This plate joins a harrow's boom to one of the tractor's lower links. It stands upright, fore and aft. Take the link pin's axis as datum.

- The boom is a 100 mm square tube with 10 mm corners. Its front face is 393 mm behind the datum and its axis 5 mm above.
- The link pin has a 7/8 in threaded end, which passes through the plate and a 56 × 80 mm pad welded outside it.
- A hitch leg, 76 mm wide, bolts to the outer face with a 7/8 in bolt 80 mm behind the datum.
- A cross member, 90 mm high and centred on the datum's height, meets the inner face from 118 to 193 mm behind it.

On the road the leg pushes down with 3.7 kN while the link holds up 1.6 kN. Mud and weather all year. We build 800 annually.

The job is a short, deep beam from boom to pin, so a flat plate on edge suits it: 12 mm S235, laser cut, 430 × 90 mm.

The worst bending is at the boom: 3.7 kN × 313 mm less 1.6 kN × 393 mm, about 0.53 kN·m. Only 80 mm of the plate's height meets the tube's flat. That gives 12 × 80² / 6 = 12,800 mm³ and 41 MPa.

The 90 mm height also lets the cross member be welded over its full depth. Both holes are 23.5 mm, which leaves the 7/8 in threads play for welding errors. The plate runs 37 mm past the pin's axis, so 25 mm of steel remains in front of the hole.

CAD program (CadQuery, mm):

```python
"""Forward plate, drawn lying flat: x points forward and y up. The origin is 443 mm behind the link pin's axis, at its height."""

import cadquery as cq

HOLE = {3 / 8: 10.5, 1 / 2: 13.5, 3 / 4: 20.5, 7 / 8: 23.5}
BOOM = 100
PLATE_T = 12
PIN_X = 443
FORWARD_X = 480
FORWARD_H = 90
FOOT_X = 363

plate = (
    cq.Workplane("XY")
    .box(FORWARD_X - BOOM / 2, FORWARD_H, PLATE_T, centered=(False, True, True))
    .translate((BOOM / 2, 0, 0))
)
holes = (
    cq.Workplane("XY")
    .pushPoints([(FOOT_X, 0), (PIN_X, 0)])
    .circle(HOLE[7 / 8] / 2)
    .extrude(PLATE_T, both=True)
)

result = plate.cut(holes)
```
